Setters unscrew the gas nozzle of a robot's welding torch many times a week. The nozzle must not wear out the plastic insulator behind it, so a metal piece goes between them.

Lengths in mm from the front end of the torch neck, positive forward.

- Insulator: M18 × 1 male thread from 4 to 12, with a 19.5 shoulder at 2, its edge chamfered 0.3.
- Nozzle: 21 outside, M18 × 1 female thread 16 long, rear face at 16.
- Live tip holder on the axis: 12 diameter up to 13, then 10.5. Keep at least 1 mm of air to it.
- Shielding gas leaves the tip holder sideways through holes from 31 forward; they must stay open.
- Hot, with spatter; the joints should not seize.
- Needed: 2,000 a year.

Frequent unscrewing calls for a metal thread that does not gall on the copper nozzle, so the piece is turned from brass C360.

The rear half is 21 mm outside, flush with the nozzle, and has an M18 × 1 thread inside. It screws onto the insulator until its end meets the shoulder at 2 mm. The shoulder's flat ends at 18.9 mm, so the thread's mouth has a chamfer of only 0.1 mm, or 18.2 mm across, which makes the seat a ring 0.35 mm wide. The 0.4 mm chamfer of the outer edges would open the mouth to 18.8 mm and leave a ring 0.05 mm wide, and the brass would crush the plastic there. The thread is bored to 12.3 mm, so the insulator's end does not touch first.

The front half is an M18 × 1 male thread from 18 to 29 mm. The nozzle seats on the 21 mm shoulder at 16 mm, and a 16.4 mm relief behind the thread lets it screw fully home.

The front bore is 13.5 mm, which leaves 1.5 mm of air round the live 10.5 mm holder and a wall of 1.45 mm at the relief. The piece ends at 29 mm, 2 mm short of the first gas hole.

Both threads have the same hand, so if the outside were smooth, a nozzle that sticks could turn the piece out of the insulator and wear the plastic thread after all. The rear half therefore has two spanner flats, 20 mm across and from 4 to 14 mm, which leave 1 mm of wall over the thread; the setter holds the piece by them while the nozzle is unscrewed.

The model, in build123d:

```python
"""Nozzle holder."""

import math
from typing import NamedTuple
from build123d import *

WAYS = {"+X": (1, 0, 0), "-X": (-1, 0, 0), "+Y": (0, 1, 0), "-Y": (0, -1, 0), "+Z": (0, 0, 1), "-Z": (0, 0, -1)}
PITCH = {3: 0.5, 4: 0.7, 5: 0.8, 6: 1, 8: 1.25, 10: 1.5, 12: 1.75, 16: 2}
LEAD = 0.5  # lead-in chamfer of seats and spigots
SLOT_PLAY, SLOT_TRAVEL = 0.02, 2  # a dowel's slot is this much wider and longer than the dowel
HOME_PIN = 4


class Seat(NamedTuple):
    """A machined round recess, open toward way; at is the middle of its floor. A fitting one has a lead-in at the height mouth."""
    way: str
    at: tuple
    d: float
    high: float
    mouth: float = 0


class Spigot(NamedTuple):
    """A machined round pilot that stands toward way; at is the middle of the face round it, which is that wide."""
    way: str
    at: tuple
    d: float
    high: float
    wide: float


class Flat(NamedTuple):
    """A machined rectangular face, open toward way; at is its middle, about which it may be turned."""
    way: str
    at: tuple
    long: float
    wide: float
    high: float
    corner: float = 0
    turn: float = 0


class Slot(NamedTuple):
    """A milled slot for a dowel of that diameter, open toward way; at is the middle of its floor. Its flanks fit, and its length takes up what the dowel's place strays."""
    way: str
    at: tuple
    d: float
    high: float
    turn: float


def facing(way, at=(0, 0, 0)):
    """The plane through a point that looks along way."""
    return Plane(at, (0, 1, 0) if way[1] == "X" else (1, 0, 0), WAYS[way]) if way in WAYS else Plane(at, z_dir=way)


def spaced(count, first=0):
    return [first + 360 * k / count for k in range(count)]


S_MODULE = 2
R_MODULE = 1.25
T_MODULE = 0.8
THINNING = {S_MODULE: 0.12, R_MODULE: 0.075, T_MODULE: 0.05}  # of each tooth; the backlash takes up what hardening and the bearing seats put the teeth out by
NOZZLE_HOLDER = [(21, 2, 16), (16.4, 16, 18), (18, 18, 29)], [(18, 2, 12.3), (17, 12.3, 14), (13.5, 14, 29)], 0.4, 0.1  # the small chamfer in the bore leaves the end a seat on the insulator's shoulder
HOLDER_FLATS = [Flat(way, (side * 10, 0, 9), 24, 10, 1) for way, side in (("+X", 1), ("-X", -1))]  # a spanner holds the piece by them while the nozzle is unscrewed


def outline(way, level, corners, inset=0):
    """A polygon (u, v, corner radius) across way, at that coordinate; u and v are the other two of x, y, z."""
    k = "XYZ".index(way[1])
    plane = facing(way, tuple(level * (i == k) for i in range(3)))
    points = [tuple(plane.to_local_coords(Vector(*c[:2][:k], level, *c[:2][k:])))[:2] for c in corners]
    with BuildSketch(plane) as sketch:
        Polygon(*points, align=None)
        for point, corner in zip(points, corners):
            if len(corner) > 2:
                fillet(sketch.vertices().sort_by_distance(point)[0], corner[2])
        if inset:
            offset(amount=-inset)
    return sketch.sketch


def turned(profile, way="+Z", at=(0, 0, 0)):
    """A closed profile (radius, length along way, corner radius) revolved about the line through at."""
    with BuildPart() as part:
        revolve(outline("-Y", 0, profile), Axis.Z)
    return part.part.moved(facing(way, at).location)


def stepped(steps, bore=False, lead=LEAD):
    """The profile of a shaft or bore from (diameter, from, to) rows, with its proud corners chamfered."""
    sign, points = (-1 if bore else 1), []
    for k, (d, start, end) in enumerate(steps):
        for level, other, inward in ((start, k - 1, 1), (end, k + 1, -1)):
            rise = sign * (d - steps[other][0]) / 2 if 0 <= other < len(steps) else d
            corner = [(d / 2 - sign * lead, level), (d / 2, level + inward * lead)] if d and rise > 1.5 * lead else [(d / 2, level)]
            points += corner[::inward]
    return points


def sleeve(outside, inside=None, lead=LEAD, bore_lead=None):
    """A turned body along z from rows of (diameter, from, to). bore_lead: the chamfer in the bore, if it differs."""
    return turned(stepped(outside, lead=lead) + stepped(inside or [(0, outside[0][1], outside[-1][2])], True, bore_lead or lead)[::-1])


def drilled(holes):
    """Diameter and full depth of the drill that makes or prepares these holes."""
    if holes.kind == "tap":
        return round(holes.d - PITCH[holes.d] + 0.01, 1), holes.deep + (1 if holes.through else 2.5 * PITCH[holes.d])
    if holes.kind == "ream":
        return holes.d - (0.25 if holes.d > HOME_PIN else 0.1), holes.deep + 1
    return holes.d, holes.deep + 0.5 * holes.through


def room_of(cut):
    """The solids that a seat, spigot, flat, slot or set of holes takes away."""
    if isinstance(cut, Slot):
        with BuildPart() as part:
            with BuildSketch(facing(cut.way, cut.at)):
                SlotCenterToCenter(SLOT_TRAVEL, cut.d + SLOT_PLAY, cut.turn)
            extrude(amount=cut.high)
        return [part.part]
    if isinstance(cut, Flat):
        with BuildPart() as part:
            with BuildSketch(facing(cut.way, cut.at)):
                RectangleRounded(cut.long, cut.wide, cut.corner, cut.turn) if cut.corner else Rectangle(cut.long, cut.wide)
            extrude(amount=cut.high)
        return [part.part]
    r = cut.d / 2
    if isinstance(cut, Spigot):
        return [turned([(r, 0), (cut.wide / 2, 0), (cut.wide / 2, cut.high), (r, cut.high)], cut.way, cut.at)]
    if isinstance(cut, Seat):
        mouth = [(r, cut.high - LEAD), (r + LEAD, cut.high)] if cut.mouth == cut.high else [(r, cut.high)]
        return [turned([(0, 0), (r, 0), *mouth, (0, cut.high)], cut.way, cut.at)]
    d, deep = drilled(cut)
    if cut.through:
        end = [(r, -deep), (0, -deep)]
    else:
        end = ([(r, -cut.deep), (d / 2, -cut.deep)] if d < cut.d else []) + [(d / 2, -deep), (0, -deep - 0.3 * d)]
    hole = turned([(0, 0), (r, 0), *end])
    return [hole.moved(facing(cut.way, at).location) for at in cut.at]


def machine(*cuts):
    """Cuts seats, flats and holes into the part that is being built."""
    add([room for cut in cuts for room in room_of(cut)], mode=Mode.SUBTRACT)


def flank(module, teeth, backlash, radius):
    """Half the angle of an involute tooth at a radius, in degrees (pressure angle 20)."""
    pitch, press = module * teeth / 2, math.radians(20)
    here = math.acos(min(pitch * math.cos(press) / radius, 1))
    return math.degrees((math.pi * module / 2 - backlash) / (2 * pitch) + math.tan(press) - press - math.tan(here) + here)


def gap_flanks(module, teeth, top, thinning):
    """Root, foot, middle and tip of the two flanks of the gap on +x."""
    root = module * (teeth / 2 - 1.25)
    foot = max(root + 0.3 * module, module * teeth / 2 * math.cos(math.radians(20)))
    return [[Vector(r, 0).rotate(Axis.Z, side * (180 / teeth - flank(module, teeth, thinning, r))) for r in (root, foot, (foot + top) / 2, top)] for side in (-1, 1)]


def gap_edges(first, second):
    return [Edge.make_three_point_arc(*first[:0:-1]), Edge.make_line(first[1], first[0]), Edge.make_line(first[0], second[0]), Edge.make_line(*second[:2]), Edge.make_three_point_arc(*second[1:])]


def gear_outline(module, teeth):
    """Spur teeth about z, one of them on +x."""
    top, edges = module * (teeth / 2 + 1), []
    first, second = gap_flanks(module, teeth, top, THINNING[module])
    tip = Edge.make_three_point_arc(second[-1], Vector(top, 0).rotate(Axis.Z, 180 / teeth), first[-1].rotate(Axis.Z, 360 / teeth))
    for angle in spaced(teeth, 180 / teeth):
        edges += [edge.rotate(Axis.Z, angle) for edge in (*gap_edges(first, second), tip)]
    return Wire(edges)


blank = NOZZLE_HOLDER
cuts = HOLDER_FLATS
teeth = None
cone = None

outside, *rest = blank
if teeth:
    module, count, start, end = teeth
    outside = [(module * (count - 3) if (a, b) == (start, end) else d, a, b) for d, a, b in outside]
with BuildPart() as part:
    add(sleeve(outside, *rest))
    if cuts:
        machine(*cuts)
    if cone:
        add(turned([*cone, (cone[1][0], cone[0][1])]), mode=Mode.SUBTRACT)
    if teeth:
        extrude(Face(gear_outline(module, count), [Wire.make_circle(module * (count - 5) / 2)]).moved(Pos(0, 0, start)), end - start, dir=(0, 0, 1))

result = part.part
```
